Beside the trencher's cutter runs a channel that keeps the power cable, up to 300 mm thick, away from the picks. Claws lift the cable in from below, then a floor swings under it from the left.

Heights are below the hangers' feet, on which the channel hangs. The floor's top ends up at 410 mm, and the seabed is at 900. The cutter is on the right. The channel is 3,950 mm long. Each foot has four M16 threads, 380 mm across by 80 along, centred 75 mm from each end. Five liner panels need M16 clearance holes, 380 by 400 mm, centred every 790 mm from 395. Each lower edge gets a 30 mm round bar.

The cable can push sideways with 6.4 kN, spread over a metre, 260 mm down. It rubs all day in sea water. One off.

The channel is one folded sheet, so the cable meets no seam along it. It is 316, because the cable would soon rub paint off, and it stays bare.

The two walls differ on purpose. The left one is 364 mm deep; with its 30 mm bar it ends at 394 mm, so the floor can pass under it at 410. The right one is 484 mm deep and laps 74 mm below the floor's top, which shuts the side toward the picks. Its bar still ends 386 mm above the seabed, clear of a cable lying there.

Overall width is 520 mm, or 504 inside. The sheet is 8 mm with 16 mm inside bends. The side push acts about 236 mm below the bend: 1.5 kN m on a metre of wall gives 142 MPa.

It hangs at its two ends only, and an open channel twists easily, so a side push at mid-length is to be tested. All 28 holes are 17.5 mm, for M16: eight for the feet and twenty for the liner.

The part in CadQuery (millimetres):

```python
"""Cable trough. x points up from the left wall's lower edge, y runs along the channel and z points right, to the cutter; the feet bear on its back at x = 364."""

import cadquery as cq

SHS250, SHS150 = 250, 150  # EN 10219
CLEAR = {3: 3.4, 4: 4.5, 5: 5.5, 6: 6.6, 8: 9, 10: 11, 12: 13.5, 16: 17.5, 20: 22, 24: 26}  # ISO 273
LEFT = cq.Vector(-1, 0, 0)
UP = cq.Vector(0, 0, 1)


def corners(dx, dy, centre=(0, 0)):
    return [(centre[0] + i * dx / 2, centre[1] + j * dy / 2) for i in (-1, 1) for j in (-1, 1)]


BEAM = SHS250
PORTAL_Y = (-1525, 2175)  # centres of the trencher's two portal frames, along its length
FRONT_Y, REAR_Y = PORTAL_Y[0] - BEAM / 2, PORTAL_Y[1] + BEAM / 2
DECK_BEAM_Y = -325
TROUGH_W = 520
TROUGH_T = 8
TROUGH_BEND_R = 16
TROUGH_LENGTH = REAR_Y - FRONT_Y
TROUGH_LEGS = (340, TROUGH_W - 2 * (TROUGH_T + TROUGH_BEND_R), 460)  # straight lengths; the deep side keeps the cable from the picks
HANGER_Y, HANGER_BOLTS = (FRONT_Y + SHS150 / 2, DECK_BEAM_Y, REAR_Y - SHS150 / 2), corners(380, 80)
TROUGH_BOLTS = [(x, y + at - FRONT_Y) for at in HANGER_Y[::2] for x, y in HANGER_BOLTS]
LINER_PANELS = 5
LINER_BOLTS = corners(380, 400)
LINER_PITCH = TROUGH_LENGTH / LINER_PANELS


def strip_of(t, width, legs, r):
    """A strip that starts along x on z = 0 and is folded up twice, square, to an inside radius r."""
    first, middle, last = legs
    outer = r + t
    return (
        cq.Workplane("XZ")
        .hLine(first)
        .tangentArcPoint((outer, outer))
        .vLine(middle)
        .tangentArcPoint((-outer, outer))
        .hLine(-last)
        .vLine(-t)
        .hLine(last)
        .tangentArcPoint((r, -r))
        .vLine(-middle)
        .tangentArcPoint((-r, -r))
        .hLine(-first)
        .close()
        .extrude(-width)
    )


def liner_bolts():
    return [(x, y + (k + 0.5) * LINER_PITCH) for k in range(LINER_PANELS) for x, y in LINER_BOLTS]


back = cq.Plane((TROUGH_LEGS[0] + TROUGH_T + TROUGH_BEND_R, 0, TROUGH_W / 2), UP, LEFT)
result = (
    strip_of(TROUGH_T, TROUGH_LENGTH, TROUGH_LEGS, TROUGH_BEND_R)
    .copyWorkplane(cq.Workplane(back))
    .pushPoints(TROUGH_BOLTS + liner_bolts())
    .circle(CLEAR[16] / 2)
    .cutBlind(TROUGH_T)
)
```
